Each motor controller on our drone is a board lying on the arm, in the propeller's downwash. Its transistors lose 7 W in hover and 23 W in short bursts. This piece takes that heat to the air.

Datum is the board's centre, with x along the arm. A soft thermal pad, 43 mm long, 28 mm wide and 2 mm thick, covers the electronics, and the piece lies on it. Lead joints start at x = -23 mm and x = +23 mm and must stay free. The arm is 28 mm wide, and this piece may not overhang it.

Two cable ties, 2.5 mm wide, go round arm, board and this piece at x = ±19.75 mm. They are all that holds this piece down, so they must not slide off. Keep it light. We use 4,000 a year.

The section is the same along the whole length, so it is a 6063-T6 extrusion, sawn to 44.5 mm. It reaches 0.75 mm past the pad at each end, and stays 0.75 mm clear of the lead joints. At 28 mm it is as wide as the arm.

A 2 mm base spreads the heat. On each side of a flat middle strip, three grooves 2 mm wide leave four fins, 4.5 mm high and 1.1 to 1.2 mm thick. They are open at the top, where the downwash comes from. Total height is 6.5 mm. I estimate 3.5 K/W, so hover warms it by 7 x 3.5 = 25 K. A steady 23 W would mean 80 K, which is why that load is for bursts only.

Near each end a slot is milled across the fins and the middle strip, 3 mm wide, down to the base and centred at x = ±19.75 mm. The ties lie in these slots with 0.25 mm of play on each side. The fins' ends stop them from sliding inward, and the 1 mm left standing at each end stops them from sliding outward. With open ledges on a 43 mm piece, only their own tension would hold them outward. That isn't enough: each tie would lie 0.5 mm from the open end, and vibration can walk it off. The stops are also why the piece is longer than the pad: at 43 mm they would be only 0.25 mm thick.

The part in CadQuery (millimetres):

```python
"""ESC heat sink."""

import cadquery as cq

ARM_W = 28
ESC_W = ARM_W
SINK_L = 44.5  # longer than the pad, for the stops outside the ties
SINK_BASE = 2
SINK_H = 6.5
TIE_SLOT_L = 3
SINK_GROOVES, GROOVE_W, SINK_PANEL_W, SINK_PANEL_H = (5.4, 8.6, 11.8), 2, 6.6, 5
TIE_X = 19.75
SIDES = (1, -1)


def sink_section():
    """(y, z) round the extrusion: a flat middle and four fins on each side."""
    half = [(ESC_W / 2, 0), (ESC_W / 2, SINK_H)]
    for y in reversed(SINK_GROOVES):
        half += [(y + GROOVE_W / 2, SINK_H), (y + GROOVE_W / 2, SINK_BASE), (y - GROOVE_W / 2, SINK_BASE), (y - GROOVE_W / 2, SINK_H)]
    half += [(SINK_PANEL_W / 2, SINK_H), (SINK_PANEL_W / 2, SINK_PANEL_H)]
    return half + [(-y, z) for y, z in reversed(half)]


sink = cq.Workplane("YZ").polyline(sink_section()).close().extrude(SINK_L / 2, both=True)

# slots for the ties, with a stop left outside each
tie_slots = (
    cq.Workplane("XY", origin=(0, 0, SINK_BASE))
    .pushPoints([(s * TIE_X, 0) for s in SIDES])
    .rect(TIE_SLOT_L, ESC_W)
    .extrude(SINK_H)
)

result = sink.cut(tie_slots)
```
